This is the drive-end shield of a 7 Nm servo motor; it bolts to an oil-splashed gearbox. All in millimetres, z rearward from the flange face, angles seen from the rear.

- Gearbox: pilot 110 j6 × 3.5; 11 holes on 165 and M8 on 130, all at the diagonals.
- Shaft seal 52 × 7 from z 4.5.
- Bearing 62 × 16 from z 16, held by a flat ring with three M4 on 70 at 30/150/270°. It carries 950 N radially and 350 N axially.
- Brake: pilot 82, face at z 40.5 on 0.5 mm shims, four M5 on 96 at the diagonals; 11 Nm.
- Housing: front end at z 16, bore 126, O-ring joint; M6 on 141.5 at 60/120/240/300°, and plain 4.4 channels on the same circle at 30/150/210/330°; 3 mm spring pin ISO 8752 on 136 at 340°, standing out 11.
- Motor torque 21 Nm; no oil may pass inward.
- 2,000 a year.

Seal, bearing and brake all locate from the gearbox pilot, so one piece holds them. I cast it in A356 in a gravity die: the flange is 16 mm thick and full of threads, where pores would leak. It is then turned from both sides.

Between the bearing hub and the rim the wall is 7 mm. Four posts rise from it to the brake's shims, and webs tie them to the spigot. The bearing seat is 0.2 mm shallower than the bearing, so the retaining ring presses on the bearing and not on the casting.

The M4 holes stay blind. Three more threads enter opposite them from the front, and 4.8 mm of metal remains between the drill points, so oil finds no way round the seal. The pin's hole is 3.8 mm wide, because a 3 mm spring pin measures 3.3 to 3.5 mm where it stands free: a 3.3 mm hole would be up to 0.2 mm too tight, and this one leaves at least 0.3 mm of play. The screw seats are 10 mm deep, which keeps the heads clear of the gearbox. There are only the four at 60/120/240/300°. Four more at 30/150/210/330° would meet no thread in the housing; they would hold nothing and could lead oil from the flange joint into the housing's channels, so the flange stays solid there and covers the channels. Three pads in the front recess give the chuck its grip.

The part in CadQuery (millimetres):

```python
"""Front shield."""

import math
import cadquery as cq

frame = 140
flange_t = 16
PITCH = {2.5: 0.45, 3: 0.5, 4: 0.7, 5: 0.8, 6: 1, 8: 1.25}
CLEARANCE = {3: 3.4, 4: 4.5, 6: 6.6}
drill_point = 140
register_play = 0.01
gravity_stock = 1.5
draft = 1.2
core_draft = 2
flange_r = 10
pilot_d, pilot_h = 110, 3.5
bolt_circle, bolt_hole, bolt_seat_d, bolt_seat_depth = 165, 11, 21, 0.5  # the seats take ISO 7089 washers
inner_circle, inner_thread, inner_depth = 130, 8, 10
recess_d, recess_floor = 103.5, 7
chuck_pad_angles, chuck_pad_arc, chuck_pad_h = (90, 210, 330), 22, 0.8
seal_boss_d, seal_at = 58, 4.5
seal_d, seal_w = 52, 7
seal_lip_d, jig_depth = 48, 6
tie_circle = 141.5
tie_thread = 6
front_tie_angles = (60, 120, 240, 300)  # none over the housing's plain channels, to keep oil out
tie_seat_d, tie_seat_depth = 13.5, 10
dowel_circle = 136
dowel_angle = 340
dowel_len = 18
dowel_depth = 7
dowel_hole, dowel_hole_depth = 3.8, dowel_len - dowel_depth + 0.5  # the spring pin's free end is up to 3.5 wide
register_d, spigot_len = 126, 8
front_bearing = (30, 62, 16)
front_bearing_at = 16
front_bearing_end = front_bearing_at + front_bearing[2]
retainer_circle, retainer_angles, retainer_depth, retainer_nip = 70, (30, 150, 270), 10, 0.2
front_hub_d, front_web = 81, 14
brake_at = 40
brake_pilot_d = 82
brake_circle, brake_thread, brake_depth, brake_post_w = 96, 5, 10, 13
diagonals = (45, 135, 225, 315)
RING_GROOVE = {2: (2.65, 1.55), 1.5: (2, 1.15)}
big_groove_at = 3.7
spigot_d = register_d - register_play
flange_face = [(pilot_d, 0), (pilot_d, -pilot_h, "C", 0.5), (recess_d - 6, -pilot_h)]
seal_seat = [(seal_boss_d + 2, seal_at), (seal_d, seal_at, "C", 0.7), (seal_d, seal_at + seal_w), (seal_lip_d - 4, seal_at + seal_w)]
front_spigot = [(spigot_d, flange_t), (spigot_d, flange_t + spigot_len, "C", 1), (111, flange_t + spigot_len)]
front_seat = [(brake_pilot_d, brake_at, "C", 0.5), (brake_pilot_d, front_bearing_end - retainer_nip), (front_bearing[1], front_bearing_end - retainer_nip, "C", 0.7),
              (front_bearing[1], front_bearing_at), (seal_lip_d, front_bearing_at, "C", 0.5), (seal_lip_d, seal_at + seal_w - 1)]


def lean(angle):
    return math.tan(math.radians(angle))


def on_circle(diameter, angles):
    return [(diameter / 2 * math.cos(math.radians(a)), diameter / 2 * math.sin(math.radians(a))) for a in angles]


def level(z, facing=1):
    """A face square to the axis at z; holes go in against the way it faces."""
    return cq.Workplane(cq.Plane((0, 0, z), (1, 0, 0), (0, 0, facing)))


def half_section(corners):
    points = [(c[0] / 2, c[1]) for c in corners]
    section = cq.Sketch().polygon(points + points[:1])
    for d, z, kind, size in (c for c in corners if len(c) == 4):
        section = section.reset().vertices(cq.selectors.NearestToPointSelector((d / 2, z, 0)))
        section = section.chamfer(size) if kind == "C" else section.fillet(size)
    return section.reset()


def turned(corners, arc=360):
    return cq.Workplane("XZ").placeSketch(half_section(corners)).revolve(arc, (0, 0, 0), (0, 1, 0))


def ring_groove(diameter, middle, cord):
    width, depth = RING_GROOVE[cord]
    inner, outer = diameter - 2 * depth, diameter + 1
    z0, z1 = middle - width / 2, middle + width / 2
    return turned([(inner, z0), (outer, z0), (outer, z1), (inner, z1)])


def drill_depth(thread, depth):
    return depth + 2 * PITCH[thread]


def blind_hole(diameter, depth):
    return turned([(0, 0), (diameter, 0), (diameter, -depth), (0, -depth - diameter / 2 / lean(drill_point / 2))])


def tapped_hole(thread, depth):
    thread_room = cq.Workplane("XY").circle(thread / 2).extrude(-depth)
    return blind_hole(thread - PITCH[thread], drill_depth(thread, depth)).union(thread_room)


def drill(part, face, places, hole):
    tool = hole.val()
    return part.copyWorkplane(face).pushPoints(places).cutEach(lambda loc: tool.moved(loc), True)


def front_shield_casting():
    s = gravity_stock
    casting = (
        level(flange_t + s, -1)
        .placeSketch(cq.Sketch().rect(frame, frame).vertices().fillet(flange_r))
        .extrude(flange_t + 2 * s, taper=draft)
        .cut(cq.Workplane("XY").circle(spigot_d / 2).extrude(2 * flange_t, both=True))
    )
    casting = casting.union(turned([
        (seal_lip_d, seal_at - s), (seal_boss_d - 1, seal_at - s), (seal_boss_d + 1, recess_floor, "R", 1.5), (recess_d - 3, recess_floor, "R", 3),
        (recess_d + 0.5, -pilot_h - s), (pilot_d + 2 * s, -pilot_h - s), (pilot_d + 2 * s + 0.4, -s), (spigot_d + 2 * s + 0.6, -s),
        (spigot_d + 2 * s + 0.6, flange_t + s), (spigot_d + 2 * s, flange_t + spigot_len + s), (113.5, flange_t + spigot_len + s),
        (112.5, front_web, "R", 3), (front_hub_d + 1, front_web, "R", 3), (front_hub_d - 0.5, front_bearing_end + s),
        (front_bearing[1] - 2 * s, front_bearing_end + s), (front_bearing[1] - 2 * s - 1, front_bearing_at + s),
        (seal_lip_d - 2 * s, front_bearing_at + s)]))
    pad_d = recess_d - 2 * chuck_pad_h  # pads in the wall of the recess
    pad = turned([(pad_d - 12, recess_floor + 1), (pad_d - 12, recess_floor), (pad_d - 3, recess_floor, "R", 3), (pad_d - 1, 0), (recess_d + 2, -2), (recess_d + 2, recess_floor + 1)],
                 chuck_pad_arc)
    for angle in chuck_pad_angles:
        casting = casting.union(pad.rotate((0, 0, 0), (0, 0, 1), angle - chuck_pad_arc / 2))
    posts = (  # posts for the brake
        level(front_web - 1)
        .polarArray(brake_circle / 2 - 3, diagonals[0], 360, 4)
        .slot2D(6 + brake_post_w + 2, brake_post_w + 2)
        .extrude(brake_at + s - front_web + 1, taper=core_draft)
    )
    webs = (  # webs that tie them to the spigot
        level(front_web - 1)
        .polarArray(brake_circle / 2 + 5, diagonals[0], 360, 4)
        .rect(12, brake_post_w + 1)
        .extrude(flange_t + spigot_len - front_web, taper=core_draft)
    )
    return casting.union(posts).union(webs)


shield = (
    front_shield_casting()
    .cut(turned([(2 * frame, -10), (2 * frame, 0), *flange_face, (recess_d - 6, -10)]))
    .cut(turned([(seal_boss_d + 2, 0), *seal_seat, (seal_lip_d - 4, 0)]))
    .cut(turned([(2 * frame, 30), (2 * frame, flange_t), *front_spigot, (111, 30)]))
    .cut(turned([(0, 50), (111, 50), (111, brake_at), *front_seat, (0, front_seat[-1][1])]))
    .cut(ring_groove(spigot_d, flange_t + big_groove_at, 2))
)
shield = (
    shield.copyWorkplane(level(flange_t))
    .pushPoints(on_circle(bolt_circle, diagonals))
    .cboreHole(bolt_hole, bolt_seat_d, bolt_seat_depth)
)
shield = (
    shield.copyWorkplane(level(0, -1))
    .pushPoints(on_circle(tie_circle, front_tie_angles))
    .cboreHole(CLEARANCE[tie_thread], tie_seat_d, tie_seat_depth)
)
for z, facing, depth in ((recess_floor, -1, jig_depth), (front_bearing_end - retainer_nip, 1, retainer_depth)):  # blind from both sides, to keep oil out
    shield = drill(shield, level(z, facing), on_circle(retainer_circle, [a * facing for a in retainer_angles]), tapped_hole(4, depth))
shield = drill(shield, level(0, -1), on_circle(inner_circle, diagonals), tapped_hole(inner_thread, inner_depth))
shield = drill(shield, level(brake_at), on_circle(brake_circle, diagonals), tapped_hole(brake_thread, brake_depth))
shield = drill(shield, level(flange_t), on_circle(dowel_circle, [dowel_angle]), blind_hole(dowel_hole, dowel_hole_depth))

result = shield
```
